The floor of a gimbal's camera cradle, 1,500 a year. It ties three uprights together and carries the camera.

- Datum: x along the tilt axis, y toward the camera's back; the plate's top is 34 mm below that axis.
- Drive-side arm: M2.5 threads at (-59, -8) and (-59, 22), 3 mm dowels at (-59, 0) and (-59, 34).
- Lens ring: M2.5 threads at (10, -26) and (50, -26).
- Far cheek: M2.5 threads at (89, ±8), dowels at (89, ±15).
- Dowel distances vary by up to 0.5 mm.
- Camera with lens: 0.81 kg, 1/4-20 UNC thread nominally at (30, 23). It must shift 1.5 mm forward and 4.5 mm back for balance.
- A sensor, 54 x 34 mm, is taped underneath, centred at (38, -5).
- Room: x from -63 to 93, all within 70 mm of the tilt axis.
- Landings reach 3 g.

Both ends of the tilt axis stand on this plate, so their positions matter more than its strength. It is laser-cut from 3 mm 6061-T6, and then the screw holes, dowel holes and dowel slots are machined in one set-up, which keeps the two ends true to each other.

Each pair of dowels gets one reamed hole of 3.02 mm and one slot, 3.02 x 4 mm, along the line between them. The hole locates and the slot only sets the angle, so a dowel may be 0.5 mm out and still go in.

The tripod screw runs in a 6.6 mm wide slot that gives the camera its travel.

A 50 x 36 mm window saves weight where nothing is fixed. Beside it, 34 mm of plate remains. At 3 g the camera presses with 24 N, which puts 0.6 N m on that section, or 12 MPa. The outline runs from -62.5 to 92, inside the room given.

CAD program (build123d, mm):

```python
"""Camera plate. Z starts at its underside, 37 mm below the tilt axis."""

from collections import namedtuple
from build123d import *

PZ = (0, 0, 1)
SIDES = (1, -1)
UP = (Align.CENTER, Align.CENTER, Align.MIN)
PITCH = {2: 0.4, 2.5: 0.45, 3: 0.5, 4: 0.7}
CLEAR = {2: 2.3, 2.5: 2.8, 3: 3.3, 4: 4.2}
DOWEL_EASY = 3.02
Bore = namedtuple("Bore", "at along d depth finish blind", defaults=(None, False))
TILT_X = -63
CRADLE_OUT = TILT_X + 0.5
LENS_X = 30
RING_Y = -29
RING_T = 6
CHEEK_X = 86
BASE_T = 3
CRADLE_BACK = 40
ARM_FEET, RING_FEET, CHEEK_FEET = [(-59, -8), (-59, 22)], [(LENS_X + 20 * s, RING_Y + RING_T / 2) for s in SIDES], [(CHEEK_X + RING_T / 2, 8 * s) for s in SIDES]
ARM_DOWELS, CHEEK_DOWELS = [(-59, 0), (-59, 34)], [(CHEEK_X + RING_T / 2, 15 * s) for s in SIDES]
TRIPOD_AT, BALANCE = (LENS_X, 23), (-1.5, 4.5)  # the camera slides so far fore and aft, until it stays put unpowered
DOWEL_HOLES, DOWEL_SLOTS = [ARM_DOWELS[0], CHEEK_DOWELS[1]], [ARM_DOWELS[1], CHEEK_DOWELS[0]]  # of each pair, one dowel locates and the other only clocks
DOWEL_SLOT_L = 4  # along the line between the two dowels
CAMERA_PLATE_BORES = [Bore((x, y, 0), PZ, CLEAR[2.5], BASE_T) for x, y in ARM_FEET + RING_FEET + CHEEK_FEET] + [Bore((x, y, 0), PZ, DOWEL_EASY, BASE_T, "ream") for x, y in DOWEL_HOLES]


def outline(corners, plane=Plane.XY):
    """A face through the corners, rounded where a radius is given."""
    points = [c[:2] for c in corners]
    if sum(a[0] * b[1] - a[1] * b[0] for a, b in zip(points, points[1:] + points[:1])) < 0:
        points.reverse()
    with BuildSketch() as sketch:
        Polygon(*points, align=None)
        for x, y, radius in (c for c in corners if len(c) == 3):
            fillet(sketch.vertices().sort_by_distance((x, y, 0))[0], radius)
    return plane * sketch.sketch.face()


def drill(bores):
    """Cuts the holes into the piece that is being built."""
    for b in bores:
        core = b.d - PITCH[b.d] if b.finish == "tap" else b.d
        deep = drilled_depth(b)
        with Locations(Plane(b.at, z_dir=b.along)):
            Cylinder(b.d / 2, b.depth, align=UP, mode=Mode.SUBTRACT)
            if b.blind:
                add(Solid.revolve(outline([(0, 0), (core / 2, 0), (core / 2, deep), (0, deep + 0.3 * core)], Plane.XZ), 360, Axis.Z), mode=Mode.SUBTRACT)


def drilled_depth(b):
    return b.depth + (2 * PITCH[b.d] if b.finish == "tap" and b.blind else 0)


def dowel_slots():
    with BuildSketch() as sketch, Locations(*DOWEL_SLOTS):
        SlotOverall(DOWEL_SLOT_L, DOWEL_EASY, rotation=90)
    return sketch.sketch


slotted = True

left, (x, y) = CHEEK_X + RING_T, TRIPOD_AT
with BuildPart() as plate:
    with BuildSketch():
        add(outline([(CRADLE_OUT, CRADLE_BACK, 3), (CRADLE_OUT, -17, 4), (-48, RING_Y - 1, 4), (70, RING_Y - 1, 4), (left, -18, 4), (left, CRADLE_BACK, 3)]))
        SlotCenterPoint((x, y + sum(BALANCE) / 2), (x, y + BALANCE[1]), 6.6, mode=Mode.SUBTRACT)  # 1/4-20 UNC tripod screw
        with Locations((-22, 0)):
            RectangleRounded(50, 36, 6, mode=Mode.SUBTRACT)
    extrude(amount=BASE_T)
    if slotted:
        extrude(dowel_slots(), BASE_T, mode=Mode.SUBTRACT)
    drill(CAMERA_PLATE_BORES)

result = plate.part
```
